The disc carries the pins of a wall plug while the housing turns round it. One per plug, 500,000 a year.

Heights are from the housing's wall-side face, positions from the turning axis.
- Housing: a 30 mm opening in a 1.8 mm wall, then a 32.6 mm bore. The wall's back has 30 V notches, 1.2 wide and 0.3 deep.
- A fixed rim at 4.4, r 15.1 to 16.2, stops the disc's backward travel, which should be 0.4.
- Blades at (-3.3, ±6.35), each with a foot reaching 7.15 outward; ground pin at (8.6, 0) with a strap to (10.2, -5.6). Feet and strap have their backs at 2.8.
- Three leaf springs are welded on these backs after the disc is made, each round a 2.4 mm peg at (-3.3, 11.1) for live, (-3.3, -11.1) for neutral and (10.2, -5.6) for ground. Their free ends slide on fixed rings behind the disc, on tracks at r 13.2, 7.85 and 2.8 in the same order. They must not swing, and push the disc forward with 18 N.
- Pins are pulled with 67 N and pushed with 200 N.
- The disc should click from notch to notch and hold its angle.

Blades, pin and strap must be firm and insulated from each other, so the disc is moulded round them in PBT-GF30 V0. That resin is stiff and stands the heat of welding springs to the metal beside it.

The body is 29.7 across and runs in the 30 mm opening with 0.15 play a side. Behind it a 32.2 mm shoulder, 2.2 thick, bears on the housing's wall. That ledge is about 107 mm², of which the 30 notches leave 68 mm² to bear. A 67 N pull and the springs' 18 N on it make 1.25 MPa. The back lies at 4.0, which gives the 0.4 mm of travel.

Six ribs on the shoulder, 1 wide and 0.25 high, drop into the notches under the springs' push. They lift out within the travel, so the disc clicks every 12 degrees.

Pockets in the back follow the springs' outline with 0.15 play and keep them from swinging. They go 0.1 deeper than the backs of feet and strap, so the metal is bare for welding.

The model, in FreeCAD:

```python
"""Pin disc."""

import FreeCAD as App
import Part
from FreeCAD import Vector
from math import acos, atan2, cos, degrees, hypot, radians, sin, tan

BLADE_Y, BLADE_W, BLADE_T, BLADE_L = 12.7 / 2, 6.35, 1.5, 16.5
PIN_D, PIN_L, PIN_OFFSET = 4.8, 20, 11.9
PLAY = 0.15
PLUG_WALL = 1.8
OPENING_R = 15
DETENT_RIBS = 6
DETENT_H = 0.25
DETENT_W = 1
BLADE_X, DISC_FACE = -3.3, -0.2
PIN_X = BLADE_X + PIN_OFFSET
DISC_R = 16.1
DISC_T = 4
FOOT_Z = 2.8
FOOT_L = 5.2
FOOT_R = 1.2
FOOT_END = 3
LINK_T, LINK_W, LINK_L, LINK_ANGLE, LINK_EYE, RIVET_HEAD = 1.5, 4.8, 5.8, -74, 8.4, 4.2
PEG_D = 2.4
PEG_H = 0.5
PEG_Y = 4.75
PEGS = [
    (BLADE_X, BLADE_Y + PEG_Y),
    (BLADE_X, -BLADE_Y - PEG_Y),
    (PIN_X + LINK_L * cos(radians(LINK_ANGLE)), LINK_L * sin(radians(LINK_ANGLE))),
]  # live, neutral, ground
SPRING_W = 5.2
SPRING_TIP = 3
SPRING_L = 14.4
SPRING_BOW = 36
TRACKS = [13.2, 7.85, 2.8]  # live, neutral, ground

ORIGIN, Z_AXIS = Vector(0, 0, 0), Vector(0, 0, 1)


def post(d, z0, z1, x=0, y=0):
    """A boss or hole, d across, from z0 to z1."""
    return Part.makeCylinder(d / 2, z1 - z0, Vector(x, y, z0))


def peg_recess(x, y):
    """The hollow left under a peg, which is sheared up from the metal under it."""
    return post(PEG_D, FOOT_Z - BLADE_T, FOOT_Z - BLADE_T + PEG_H, x, y)


def upright_edges(shape):
    return [e for e in shape.Edges if abs(e.tangentAt(e.FirstParameter).z) > 0.999]


def prism(curves, direction):
    """The solid swept by the closed outline of the curves."""
    return Part.Face(Part.Wire([c.toShape() for c in curves])).extrude(direction)


def make_blade():
    half = BLADE_T / 2
    bend_y, bend_z = half + FOOT_R, FOOT_Z - BLADE_T - FOOT_R
    tip = DISC_FACE - BLADE_L
    foot_y = bend_y + FOOT_L

    def point(y, z):
        return Vector(-BLADE_W / 2, y, z)

    def bend_middle(r):
        return point(bend_y - r * cos(radians(45)), bend_z + r * sin(radians(45)))

    blade = prism(
        [
            Part.LineSegment(point(foot_y, FOOT_Z), point(bend_y, FOOT_Z)),
            Part.Arc(point(bend_y, FOOT_Z), bend_middle(FOOT_R + BLADE_T), point(-half, bend_z)),
            Part.LineSegment(point(-half, bend_z), point(-half, tip)),
            Part.LineSegment(point(-half, tip), point(half, tip)),
            Part.LineSegment(point(half, tip), point(half, bend_z)),
            Part.Arc(point(half, bend_z), bend_middle(FOOT_R), point(bend_y, FOOT_Z - BLADE_T)),
            Part.LineSegment(point(bend_y, FOOT_Z - BLADE_T), point(foot_y, FOOT_Z - BLADE_T)),
            Part.LineSegment(point(foot_y, FOOT_Z - BLADE_T), point(foot_y, FOOT_Z)),
        ],
        Vector(BLADE_W, 0, 0),
    )
    corners = [e for e in upright_edges(blade) if e.CenterOfMass.y > foot_y - 0.01]
    return blade.makeFillet(FOOT_END, corners).cut(peg_recess(0, PEG_Y))


def make_ground_link():
    """Riveted to the ground pin; carries the ground spring"""
    z, half = FOOT_Z - LINK_T, LINK_W / 2
    a, b = Vector(0, -half, z), Vector(LINK_L, -half, z)
    c, d = Vector(LINK_L, half, z), Vector(0, half, z)
    arm = prism(
        [
            Part.LineSegment(a, b),
            Part.Arc(b, Vector(LINK_L + half, 0, z), c),
            Part.LineSegment(c, d),
            Part.LineSegment(d, a),
        ],
        Vector(0, 0, LINK_T),
    )
    link = arm.fuse(post(LINK_EYE, FOOT_Z - LINK_T, FOOT_Z)).removeSplitter()
    corners = [e for e in upright_edges(link) if 0 < e.CenterOfMass.x < LINK_EYE / 2]
    return link.makeFillet(LINK_T, corners).cut(peg_recess(LINK_L, 0))


def make_ground():
    """The ground pin with its link riveted on."""
    return (
        make_ground_link()
        .fuse(post(PIN_D, DISC_FACE - PIN_L, FOOT_Z - LINK_T))
        .fuse(post(RIVET_HEAD, FOOT_Z, DISC_T))  # riveted over the link
    )


def spring_seats():
    """Each spring is turned about its peg until its ridge lies on its own track."""
    seats = []
    for (x, y), track in zip(PEGS, TRACKS):
        turn = acos((x**2 + y**2 + SPRING_L**2 - track**2) / (2 * hypot(x, y) * SPRING_L))
        seats.append((x, y, degrees(atan2(-y, -x) + turn)))
    return seats


def spring_pocket(play):
    """Pocket for a tapered leaf, bowed so that it follows its ring."""
    stations = [
        (0, 0, SPRING_BOW, SPRING_W),
        (SPRING_L / 2, SPRING_L / 2 * tan(radians(SPRING_BOW / 2)), 0, (SPRING_W + SPRING_TIP) / 2),
        (SPRING_L, 0, -SPRING_BOW, SPRING_TIP),
    ]
    outer, inner, behind, ahead = (
        [
            Vector(
                x + (width / 2 + play) * cos(radians(heading + side)),
                y + (width / 2 + play) * sin(radians(heading + side)),
                FOOT_Z - 0.1,
            )
            for x, y, heading, width in stations
        ]
        for side in (90, -90, 180, 0)
    )
    return prism(
        [
            Part.Arc(outer[0], outer[1], outer[2]),
            Part.Arc(outer[2], ahead[2], inner[2]),
            Part.Arc(inner[2], inner[1], inner[0]),
            Part.Arc(inner[0], behind[0], outer[0]),
        ],
        Vector(0, 0, DISC_T),
    )


disc = post(2 * (OPENING_R - PLAY), DISC_FACE, PLUG_WALL).fuse(post(2 * DISC_R, PLUG_WALL, DISC_T))

# V ribs, radial on the disc's shoulder
rib_x = OPENING_R - 0.5
rib = Part.Face(
    Part.makePolygon(
        [
            Vector(rib_x, -DETENT_W / 2, PLUG_WALL),
            Vector(rib_x, 0, PLUG_WALL - DETENT_H),
            Vector(rib_x, DETENT_W / 2, PLUG_WALL),
            Vector(rib_x, -DETENT_W / 2, PLUG_WALL),
        ]
    )
).extrude(Vector(DISC_R - 0.1 - rib_x, 0, 0))
for i in range(DETENT_RIBS):
    disc = disc.fuse(rib.rotated(ORIGIN, Z_AXIS, i * 360 / DETENT_RIBS))

# pockets, in which the pegs stand bare, keep the springs from turning
pocket = spring_pocket(PLAY)
for x, y, angle in spring_seats():
    disc = disc.cut(pocket.rotated(ORIGIN, Z_AXIS, angle).translated(Vector(x, y, 0)))

blade = make_blade()
disc = (
    disc.cut(blade.translated(Vector(BLADE_X, BLADE_Y, 0)))
    .cut(blade.rotated(ORIGIN, Z_AXIS, 180).translated(Vector(BLADE_X, -BLADE_Y, 0)))
    .cut(make_ground().rotated(ORIGIN, Z_AXIS, LINK_ANGLE).translated(Vector(PIN_X, 0, 0)))
)

result = disc.removeSplitter()
Part.show(result)
```
